The left side of a robot's plastic skirt has to be held down to the chassis, right where its front and rear halves meet. The skirt must come off again for repairs.

Datum is the floor under the skirt's middle; x is to the left, y to the rear. The chassis plate's top is at 73 mm, and it is 3 mm thick. It has an 8.4 mm hole at x 233, y -76, reached from below. The skirt's inner face stands at about x 271 here, upright and gently curved. The seam crosses at y -76. Blind locating dimples, 4 mm across and 0.6 mm deep, with a drill point that goes 1.2 mm deeper, lie 97 mm high at y -94 and -56.

A 3.4 mm sensor lead runs round the inside at 99 mm height, 6.5 mm off the wall, and must be kept there. Expect a 40 N push on the skirt. 200 a year; damp floors.

Three jobs meet in one small piece: holding the skirt down, bridging its seam and guiding a lead. Sintered PA12 makes them in one go, fits the curved wall and does not mind damp.

A pad 32 mm high and about 3.4 mm thick is bonded to both halves across the seam, with 0.1 mm for adhesive. Two 3.8 mm pips, one for each half, drop into the dimples and set its place.

From the pad a 3 mm foot lies on the chassis plate and runs in to a 20 mm boss over the hole. The boss has an 8.8 mm hole, 17 mm deep, for a self-tapping M6 steel insert, so the screw can be undone often without wearing the plastic. With an M6 screw in the 8.4 mm hole, the skirt can shift 1.2 mm each way. A 4 mm web ties boss to pad against the push.

An open clip, 4.2 mm in the bore with a 3 mm mouth, snaps over the lead.

The part in CadQuery (millimetres):

```python
"""Skirt bracket left."""

import math
import cadquery as cq

SKIRT_WALL = 2.8
SKIRT = [(-10, 270, -268, 272), (110, 274, -272, 276), (275, 266, -262, 274), (445, 245, -236, 263), (615, 214, -192, 237),
         (785, 170, -130, 193), (880, 140, -84, 164), (960, 115, -43, 135), (1020, 103, -23, 122), (1086, 99, -17, 119)]
SKIRT_LEVELS = [SKIRT[0][0] + (SKIRT[-1][0] - SKIRT[0][0]) * k / 30 for k in range(31)]
SKIRT_FULL, SKIRT_PROW = (2.0, 2.7), 0.09  # how full a section is in front and behind (2 is an ellipse), and how far its front draws in
SEAM_Y, SEAM_LEAN, SKIRT_DRAFT = -84, 6, 2
SEAM = cq.Plane((0, SEAM_Y, 0), (-1, 0, 0), (0, math.cos(math.radians(SEAM_LEAN)), -math.sin(math.radians(SEAM_LEAN))))
GLUE = 0.1
DIMPLE, PIP_PLAY = (4, 0.6), 0.2  # drilled blind from inside a shell: diameter, and depth without the point. Each bonded mount has two pips that stand in them
CHASSIS_Z = 70
CHASSIS_T = 3
FLOOR = CHASSIS_Z + CHASSIS_T
SKIRT_SCREW = (233, -76)
SELF_TAPPING = {6: (10, 14, 8.8)}  # their inserts cut their own thread: outside diameter, length, hole


def blend(rows, marks, s):
    """The row at s, on curves that pass through the given rows at their marks and never overshoot them."""
    steps = [b - a for a, b in zip(marks, marks[1:])]
    rates = [[(v - u) / h for u, v in zip(a, b)] for a, b, h in zip(rows, rows[1:], steps)]
    slopes = [rates[0], *([2 * p * q / (p + q) if p * q > 0 else 0 for p, q in zip(a, b)] for a, b in zip(rates, rates[1:])), rates[-1]]
    k = min(max(sum(mark <= s for mark in marks) - 1, 0), len(steps) - 1)
    t, h = (s - marks[k]) / steps[k], steps[k]
    return [(1 + 2 * t) * (1 - t) ** 2 * a + t * (1 - t) ** 2 * h * p + t * t * (3 - 2 * t) * b + t * t * (t - 1) * h * q
            for a, b, p, q in zip(rows[k], rows[k + 1], slopes[k], slopes[k + 1])]


def oval(turn, full):
    """A point of the unit oval of that fullness."""
    c, s = math.cos(turn), math.sin(turn)
    r = (abs(c) ** full + abs(s) ** full) ** (-1 / full)
    return r * c, r * s


def middle(ring):
    return sum(ring, cq.Vector()) * (1 / len(ring))


def sunk(rings, depth):
    """The rings moved in by depth, square to their surface; the first and the last stay flat."""
    count, last = len(rings[0]), len(rings) - 1

    def normal(i, k):
        a, b = max(k - 1, 0), min(k + 1, count - 1)
        return (rings[i][b] - rings[i][a]).cross(rings[min(i + 1, last)][k] - rings[max(i - 1, 0)][k]).normalized()

    way = depth * math.copysign(1, normal(last // 2, count // 2).dot(middle(rings[last // 2]) - rings[last // 2][count // 2]))
    out = [[p + normal(i, k) * way for k, p in enumerate(ring)] for i, ring in enumerate(rings)]
    for i in (0, last):
        centre, level = middle(rings[i]), middle(out[i])
        flat = (rings[i][0] - centre).cross(rings[i][count // 4] - centre).normalized()
        out[i] = [p - flat * (p - level).dot(flat) for p in out[i]]
    return out


def hull(rings, depth):
    """A smooth solid that lies depth inside the rings. Each open ring is shut by a straight line."""
    wires = []
    for ring in sunk(rings, depth):
        curve = cq.Edge.makeSpline(ring, parameters=list(range(len(ring))))
        wires.append(cq.Wire.assembleEdges([curve, cq.Edge.makeLine(ring[-1], ring[0])]))
    return cq.Solid.makeLoft(wires)


def seam_y(z):
    return SEAM_Y + z * math.tan(math.radians(SEAM_LEAN))


def skirt_point(z, turn, side):
    """A point of the front (side -1) or rear (1) half; turn runs from the left seam (0) to the right one (pi)."""
    _, half, front, rear = blend(SKIRT, [r[0] for r in SKIRT], z)
    deep = abs((rear if side > 0 else front) - seam_y(z))
    c, s = oval(turn, SKIRT_FULL[side > 0])
    return cq.Vector((half - math.tan(math.radians(SKIRT_DRAFT)) * deep * s) * c * (1 - SKIRT_PROW * s * s * (side < 0)), seam_y(z) + side * deep * s, z)


def skirt_body(side, depth):
    """One half of the skirt as a solid; it runs past the hem, the top and the seam."""
    rings = [[skirt_point(z, math.pi * k / 28, side) for k in range(-1, 30)] for z in SKIRT_LEVELS]
    return cq.Workplane(obj=hull(rings, depth))


def block(x0, x1, y0, y1, z0, z1):
    return cq.Workplane("XY", origin=(x0, y0, z0)).box(x1 - x0, y1 - y0, z1 - z0, centered=False)


def skirt_normal(z, turn, side):
    along = skirt_point(z, turn + 0.01, side) - skirt_point(z, turn - 0.01, side)
    up = skirt_point(z + 1, turn, side) - skirt_point(z - 1, turn, side)
    return along.cross(up).normalized() * side


def inside_skirt(z, degrees, side, depth=0):
    """The point that lies depth off the inside of that half, so many degrees round from the left seam."""
    turn = math.radians(degrees)
    normal = skirt_normal(z, turn, side)
    out = cq.Vector(normal.x, normal.y, 0)
    return skirt_point(z, turn, side) - out * ((SKIRT_WALL + depth) / out.dot(out))


def skirt_dimples(*spots):
    """The dimples of one mount, at z, degrees and side, all drilled the same way."""
    way = sum((skirt_normal(z, math.radians(degrees), side) for z, degrees, side in spots), cq.Vector())
    return [cq.Plane(inside_skirt(*spot), normal=way) for spot in spots]


def dimple(at, play=0):
    """What the drill takes out of a wall at that plane; with play, the pip that stands in it."""
    r, deep = (DIMPLE[0] - play) / 2, DIMPLE[1] - play / 2
    point = (
        cq.Workplane("XZ")
        .polyline([(0, -1.5), (r, -1.5), (r, deep), (0, deep + 0.6 * r)])
        .close()
        .revolve(360, (0, 0, 0), (0, 1, 0))
    )
    return cq.Workplane(obj=point.val().moved(cq.Location(at)))


PAD_H, PIP_Z = 32, FLOOR + 24
DIMPLES = skirt_dimples((PIP_Z, 6, -1), (PIP_Z, 3, 1))

LEAD_CLIP, CLIP_Z, CLIP_DEPTH = (8, 4.2, 3, 8), FLOOR + 26, 6.5  # outside, bore, mouth, length
LEAD_CLIP_AT = (3, 1)  # degrees and side


def along_skirt(degrees, side):
    """A clip's place: z along the lead, x up."""
    before, here, after = (inside_skirt(CLIP_Z, degrees + step, side, CLIP_DEPTH) for step in (-1, 0, 1))
    return cq.Plane(here, (0, 0, 1), ((after - before).x, (after - before).y, 0))


def skirt_pad(side, x0, x1, y0, y1):
    """One half's share of the pad and the foot, with a web towards the screw."""
    x, y = SKIRT_SCREW
    half = cq.Workplane(SEAM).rect(800, 800).extrude(side * 400)
    pad = skirt_body(side, SKIRT_WALL + GLUE).intersect(block(x0, x1, y0, y1, FLOOR, FLOOR + PAD_H)).intersect(half)
    web = block(math.hypot(x, y), 300, -2, 2, FLOOR - 1, FLOOR + 18).rotate((0, 0, 0), (0, 0, 1), math.degrees(math.atan2(y, x)))
    room = skirt_body(side, SKIRT_WALL + 3.5).intersect(block(-300, 300, -300, 300, FLOOR + 3, FLOOR + 40)).cut(web)
    return pad.cut(room)


def make_skirt_bracket_left():
    """A pad that is bonded inside the skirt, with a foot on the chassis, a boss for the M6 insert, and a clip for the lead of the front sonars.
    It also bridges the seam."""
    extent = (222, 300, -108, -42)
    outside, bore, mouth, long = LEAD_CLIP
    bracket = skirt_pad(-1, *extent).union(skirt_pad(1, *extent))
    bracket = bracket.cut(cq.Workplane("XY").circle(math.hypot(*SKIRT_SCREW) - 9).extrude(150, both=True))

    screw = cq.Workplane("XY", origin=(*SKIRT_SCREW, FLOOR))
    bracket = bracket.union(screw.circle(SELF_TAPPING[6][0]).extrude(20))
    bracket = bracket.cut(screw.circle(SELF_TAPPING[6][2] / 2).extrude(17))

    place = along_skirt(*LEAD_CLIP_AT)
    clip = (
        cq.Workplane(place)
        .circle(outside / 2)
        .circle(bore / 2)
        .extrude(long / 2, both=True)
        .cut(cq.Workplane(place).center(outside / 2, 0).rect(outside, mouth).extrude(long, both=True))
    )
    bracket = bracket.union(clip)

    for at in DIMPLES:
        bracket = bracket.union(dimple(at, PIP_PLAY))
    return bracket


result = make_skirt_bracket_left()
```
